In a worm gearbox, the worm's thrust leaves its tail bearing through a circlip in the housing bore. The circlip cannot bear on the bearing directly: it is open over 8 mm, and its lugs reach in to 24 mm from the axis, where the bearing's cage turns. Design the piece that goes between them.

- Housing bore: 62.02 mm.
- Bearing cup: 62 mm outside; its end face reaches in to a diameter of 52 mm. The cage needs 53 mm free.
- Circlip: for a 62 mm bore, 2 mm thick. Its groove will be cut to suit your part.
- Thrust: 3,900 N, steady, in oil at up to 90 °C.
- It is dropped in by hand, and no loose burrs may reach the bearing.
- 20,000 a year.

A flat ring does the job, and stamping DC01 strip is the cheapest way to make it. Tumbling takes off the burrs that could end up in the bearing.

The outside is 61.7 mm, so it drops into the bore with 0.16 mm all round. The bore is 53.5 mm, just clear of the cage, which leaves a ring 4.1 mm wide. Against the cup, 3,900 N is then only about 5 MPa.

The circlip's gap sets the thickness. Over those 8 mm the ring bridges unsupported and carries its share of the thrust, about 170 N. At 2.5 mm thick that bends it to 170 × 8/8 ÷ 4.3 = 40 MPa. At 1 mm it would be near 250 MPa, about where this soft steel yields. The thickness also holds the circlip's lugs 2.5 mm off the cup's face.

CAD program (FreeCAD, mm):

```python
"""Support washer."""

import FreeCAD as App
import Part
from FreeCAD import Vector

SUPPORT = (53.5, 61.7, 2.5)


def make_ring(bore, outside, width):
    ring = Part.makeCylinder(outside / 2, width)
    return ring.cut(Part.makeCylinder(bore / 2, width))


result = make_ring(*SUPPORT)
Part.show(result)
```
